Welding current of up to 300 A has to leave a positioner's turning steel spindle through a sprung copper-graphite brush, and this part is the track that the brush runs on. It sits on a ground seat of 34.96 mm between two sealed ball bearings and is clamped between their inner rings, 47 mm apart. Heights count from the lower ring. That ring's face is 38 mm across and the upper one's 43.6; the seals begin just outside. The brush is 32 mm square, will be bedded to the track, and bears from 8.6 to 40.6 mm with up to 44 N. A fixed bore of 55 mm surrounds everything. Speed is at most 15 rpm, and the parts may reach 80 °C. Brush dust must stay off the lower seal. 300 a year.

The current crosses from steel into this part through the fit, so the fit must stay tight when hot. I turn it from hollow brass bar, with track and bore in one chucking so that they run true. The bore is 34.89 mm, a press of 0.07. Brass outgrows steel by about 0.017 mm on this diameter over 60 degrees, so the fit stays tight.

The track is 42 mm across. The brush covers 36 mm of its arc, which gives 26 A/cm² at 300 A, and the wall is 3.5 mm thick.

At the lower end a 1 mm step of 38 mm diameter touches only the bearing's inner ring. Above it a 50 mm flange, 2 mm thick, catches the dust before it reaches the seal, and still clears the surrounding bore by 2.5 mm.

The model, in CadQuery:

```python
"""Slip sleeve."""

import cadquery as cq

UPPER = (35, 62, 14)
LOWER = (30, 55, 13)
UPPER_Z, LOWER_Z = 31, -29
SLEEVE_D, SLEEVE_PRESS, SLINGER_D = 42, 0.07, 50  # the sleeve stays tight at 80 C; the slinger keeps the brush's dust off the lower bearing's seal

LOWER_TOP = LOWER_Z + LOWER[2]
SLEEVE_SEAT = UPPER[0] - 0.04
SLEEVE_L, SLEEVE_BORE = UPPER_Z - LOWER_TOP, SLEEVE_SEAT - SLEEVE_PRESS

smallest = cq.selectors.RadiusNthSelector(0)
largest = cq.selectors.RadiusNthSelector(-1)

result = (
    cq.Workplane("XY")
    .circle(38 / 2).extrude(1)
    .faces(">Z").workplane().circle(SLINGER_D / 2).extrude(3 - 1)
    .faces(">Z").workplane().circle(SLEEVE_D / 2).extrude(SLEEVE_L - 3)
    .faces(">Z").workplane().hole(SLEEVE_BORE)
    .faces(">Z").edges(smallest).chamfer(0.6)
    .faces(">Z").edges(largest).chamfer(0.4)
    .edges("%CIRCLE").edges(largest).edges(">Z").chamfer(0.4)
    .faces("<Z").edges(smallest).chamfer(0.2)
)
```
